Three electric leads, one 5 mm and two 3 mm thick, climb the inner face of a wheel's mounting block on a small robot, and a rubber-tyred wheel turns only 16 mm from that face. The head of that wheel's axle screw stands out a little further, 15.3 mm from the face, and rises and falls with the wheel past the axle that the block holds. A guard must keep the leads off the wheel from the block's axle, where two of them emerge, to about 90 mm above it; the third joins through a hole 72 mm above the axle. The block's face is 48 mm wide there, with pockets 30 mm wide along its middle, and has two M4 threads 52 mm above the axle, 17 mm to each side of its centre line. Four guards a year are needed, and they'll meet damp and grit but no load beyond the leads' own spring.

Only 16 mm lies between the block and the turning wheel, so depth rules this part. I make it a shallow channel that stands 13.5 mm off the block and leaves 2.5 mm to the wheel and 1.8 mm to the head of its axle screw. With 2 mm walls, the room inside is 18 mm wide and 11.5 mm deep, enough for the three leads side by side.

The channel runs from 6 mm below the axle to 94 mm above it and is open at both ends, so the leads leave at the top without a sharp turn, and grit can fall out below. Its back is open too: there the leads come in from the axle and the hole, and the guard goes on over leads that are already laid. The two outer long edges are chamfered by 2 mm.

Two ears, 3 mm thick, reach out to the block's full 48 mm and take the M4 screws beside the channel, where the heads stay well short of the wheel. Channel and ears print as one piece in PA12 powder, which needs no tool and stands damp.

The model, in build123d:

```python
"""Lead guard. A channel on the block's inner face, which keeps the leads off the rubber-tyred wheel.
The origin is on the axle's centre line, in that face; y runs up, and z into the block."""

from build123d import *

M4_FREE = 4.5
SHEET = 3
THIN = 2
BLOCK_LEG = 48
STAY_SCREWS = (52, 92)
LEAD_GUARD, LEAD_GUARD_SCREWS = (22, (-6, 94), 13.5), [(s * 17, STAY_SCREWS[0]) for s in (-1, 1)]  # width, from and to, depth
Z = Vector(0, 0, 1)
UP = (Align.CENTER, Align.CENTER, Align.MIN)
CUT = Mode.SUBTRACT


def spot(at, z=Z, x=None):
    """A place at a point, with its z and x the given ways."""
    return Plane(origin=at, z_dir=z, x_dir=x).location


def boss(at, way, d, length, mode=Mode.ADD):
    with Locations(spot(at, way)):
        Cylinder(d / 2, length, align=UP, mode=mode)


def hole(at, way, d, deep):
    boss(at, way, d, deep, CUT)


def block(xs, ys, zs, mode=Mode.ADD):
    with Locations((sum(xs) / 2, sum(ys) / 2, sum(zs) / 2)):
        Box(abs(xs[1] - xs[0]), abs(ys[1] - ys[0]), abs(zs[1] - zs[0]), mode=mode)


wide, span, deep = LEAD_GUARD
with BuildPart() as guard:
    block((-wide / 2, wide / 2), span, (-deep, 0))
    chamfer(guard.edges().filter_by(Axis.Y).group_by(Axis.Z)[0], THIN)
    block((-BLOCK_LEG / 2, BLOCK_LEG / 2), (STAY_SCREWS[0] - 12, STAY_SCREWS[0] + 12), (-SHEET, 0))
    block((THIN - wide / 2, wide / 2 - THIN), span, (THIN - deep, 0), CUT)
    for x, y in LEAD_GUARD_SCREWS:
        hole((x, y, 0), -Z, M4_FREE, SHEET)

result = guard.part
```
